- Lower plate of the box-shaped last section of a hydraulic breaker arm; it also closes the box behind the elbow.
- Datum: elbow pin at (0, 0), wrist pin at (3935, 0), y towards the back.
- Two 20 mm side plates, 300 mm apart inside, are cut to follow this part's line.
- It meets the heel plate at (−235, 425) and the chin plate at (3545, −170).
- The elbow pin's tube is 200 mm across. Level with the elbow pin and below it, the arm's previous section comes within 210 mm of the pin as the joint swings.
- Bending in the section is at most 590 kN·m at the elbow and falls to nothing 4.27 m out, in either direction. At x = 700 the box's back lies at y = 489.
- Long seams run down both edges; hammering makes fatigue matter.
- Six a year.

As one flange of a box, this plate is best left whole: a seam across it would lie square to the bending stress. It is therefore a single strip of 15 mm S355, 300 mm wide, cut and bent at three places.

From the heel it comes down behind the elbow, turning 16° on the way. It then wraps under the elbow tube through 86° and runs almost straight for over 3 m, before a last 9° up to the chin. The tight bend has a 110 mm outer radius, 95 mm inside, over six times the thickness. It passes 158 mm from the elbow pin at most, well inside the 210 mm limit.

At x = 700 the box is 640 mm deep, and 490 kN·m / 5.5 × 10⁶ mm³ gives about 90 MPa. At the heel the plate stops short of the corner and leaves a V for the weld. At the chin it meets the next plate almost in line, with a gap of about 1.5 mm for the seam. 15 mm plate can't be welded right through from a square edge, so before assembly the long edges are ground to a 45° bevel and the chin end to 30°, from the outer face through the full thickness. A flat bar inside each corner backs the long seams. The chin plate's designer is asked for the same 30° on the end that meets this one, which makes a V of about 60°. The model leaves these ground bevels out.

The model, in build123d:

```python
"""Stick belly."""

import math
from collections import namedtuple
from build123d import *

Around = namedtuple("Around", "centre r")
Leg = namedtuple("Leg", "start end way turn radius")
ORIGIN = (0, 0)
STICK_LENGTH = 3935
LUG = 40
WELD_GAP = 0.5
SLIP = 1.5
BOOM_WIDTH = 580
BOOM_SIDE = 20
BOOM_FLANGE = 20
FOOT_TUBE_D = 280
BOOM_BOX = [Around(ORIGIN, (FOOT_TUBE_D + SLIP) / 2 + BOOM_FLANGE), (60, -330, 220), (2330, -50, 400),
            (4305, -285), (4305, 290), (2630, 1115, 700), (600, 685, 700)]
BOOM_DIAPHRAGMS = (800, 1490, 2250, 2850, 3110)
JIB_WIDTH = 480
JIB_SIDE = 20
JIB_FLANGE = 20
JIB_TUBE_D = 240
JIB_BOX = [Around(ORIGIN, (JIB_TUBE_D + SLIP) / 2 + JIB_FLANGE), (330, -200, 200), (4040, -200), (3980, 200),
           (2350, 410, 2000), (660, 505, 700)]
JIB_DIAPHRAGMS = (410, 1245, 1970, 3050)
STICK_WIDTH = 340
STICK_SIDE = 20
STICK_FLANGE = 15
TIP_TUBE_D = 180
STICK_TIP = (STICK_LENGTH, 0)
STICK_BOX = [(-150, -125, 110), (3115, -225, 300), (3545, -170), Around(STICK_TIP, (TIP_TUBE_D + SLIP) / 2 + STICK_FLANGE),
             (700, 485, 500), (250, 665, 500), (-20, 705), (-235, 425), (-165, 215, 150)]
STICK_DIAPHRAGMS = (1210, 1875, 2700)


def polar(r, angle, about=ORIGIN):
    return (about[0] + r * math.cos(math.radians(angle)), about[1] + r * math.sin(math.radians(angle)))


def heading(a, b):
    return math.degrees(math.atan2(b[1] - a[1], b[0] - a[0]))


def course(nodes, closed=True):
    """The straight legs of an outline; each is followed by a turn (degrees, left positive) of some radius."""
    spots = [(n.centre, n.r) if isinstance(n, Around) else (n[:2], 0) for n in nodes]
    lines = []
    for (a, ra), (b, rb) in zip(spots, spots[1:] + spots[:closed]):
        way = heading(a, b) - math.degrees(math.asin((rb - ra) / math.dist(a, b)))
        lines.append([polar(ra, way - 90, a), polar(rb, way - 90, b), way, 0, 0])
    for k in range(len(lines) - (not closed)):
        line, after, node = lines[k], lines[(k + 1) % len(lines)], nodes[(k + 1) % len(nodes)]
        if isinstance(node, Around):
            line[3:] = (after[2] - line[2]) % math.copysign(360, node.r), abs(node.r)
        else:
            line[3:] = (after[2] - line[2] + 180) % 360 - 180, node[2] if len(node) > 2 else 0
            trim = line[4] * math.tan(math.radians(abs(line[3]) / 2))
            line[1], after[0] = polar(-trim, line[2], line[1]), polar(trim, after[2], after[0])
    return [Leg(*line) for line in lines]


def run_of(box, first, count, thick):
    """So many legs of a box's outline as one plate; at a sharp corner it stops short, leaving a V for the weld."""
    legs = course(box)
    run = [legs[(first + k) % len(legs)] for k in range(count)]
    short = lambda leg: 0 if leg.radius else thick * math.tan(math.radians(max(leg.turn, 0) / 2)) + WELD_GAP
    run[0] = run[0]._replace(start=polar(short(legs[first - 1]), run[0].way, run[0].start))
    run[-1] = run[-1]._replace(end=polar(-short(run[-1]), run[-1].way, run[-1].end), turn=0, radius=0)
    return run


def trace(legs, off=0, closed=True):
    """The lines and arcs of legs, moved off to their left."""
    at = lambda leg, point: polar(off, leg.way + 90, point)
    with BuildLine() as line:
        for leg, after in zip(legs, legs[1:] + [legs[0] if closed else None]):
            Line(at(leg, leg.start), at(leg, leg.end))
            if after and leg.radius:
                TangentArc(at(leg, leg.end), at(after, after.start), tangent=polar(1, leg.way))
    return line.line


def band(legs, thick):
    """The edge view of a bent plate whose thickness lies left of the legs."""
    across = [(p, polar(thick, leg.way + 90, p)) for leg, p in ((legs[0], legs[0].start), (legs[-1], legs[-1].end))]
    with BuildSketch() as face:
        with BuildLine():
            add([trace(legs, 0, False), trace(legs, thick, False)])
            for a, b in across:
                Line(a, b)
        make_face()
    return face.sketch


def stepped(*steps, start=0):
    """Diameters that follow each other from start, each as (diameter, up to z)."""
    return [p for (d, z), (_, before) in zip(steps, [(0, start), *steps]) for p in ((d, before), (d, z))]


def drills(holes):
    """What the drills take away; a blind hole ends in the drill's point."""
    tools = []
    for hole in holes:
        core = hole.d - hole.pitch
        side = [(hole.d, 0), (hole.d, hole.depth)]
        if hole.blind:
            side = stepped((hole.d, hole.thread), (core, hole.depth)) if hole.thread else side
            side.append((0, hole.depth + core / 2 / math.tan(math.radians(hole.point / 2))))
        with BuildPart() as tool:
            with BuildSketch(Plane.XZ):
                Polygon((0, 0), *[(d / 2, z) for d, z in side], *[(0, hole.depth)] * (not hole.blind), align=None)
            revolve(axis=Axis.Z)
        tools.append(Plane(origin=hole.at, z_dir=hole.along) * tool.part)
    return tools


def strip(legs, thick, width, holes=()):
    with BuildPart() as piece:
        extrude(band(legs, thick), width / 2, both=True)
        if holes:
            add(drills(holes), mode=Mode.SUBTRACT)
    return piece.part


Section = namedtuple("Section", "box width side flange diaphragms")
BOOM = Section(BOOM_BOX, BOOM_WIDTH, BOOM_SIDE, BOOM_FLANGE, BOOM_DIAPHRAGMS)
JIB = Section(JIB_BOX, JIB_WIDTH, JIB_SIDE, JIB_FLANGE, JIB_DIAPHRAGMS)
STICK = Section(STICK_BOX, STICK_WIDTH, STICK_SIDE, STICK_FLANGE, STICK_DIAPHRAGMS)
RUNS = {"boom belly": (BOOM, 0, 3), "boom nose": (BOOM, 3, 1), "boom back": (BOOM, 4, 3),
        "jib belly": (JIB, 0, 2), "jib nose": (JIB, 2, 1), "jib back": (JIB, 3, 3),
        "stick belly": (STICK, 7, 4), "stick chin": (STICK, 2, 1), "stick back": (STICK, 3, 3), "stick heel": (STICK, 6, 1)}


def flange_sizes(name):
    """Legs, thickness and width of a plate that lies between a box's sides; the jib's nose lies between its fork plates."""
    section, first, count = RUNS[name]
    return run_of(section.box, first, count, section.flange), section.flange, section.width - 2 * (section.side + LUG * (name == "jib nose"))


# Drawn without its bevels: from the outer face, the long edges are ground to 45 degrees and the chin end to 30, through the full thickness
result = strip(*flange_sizes('stick belly'))
```
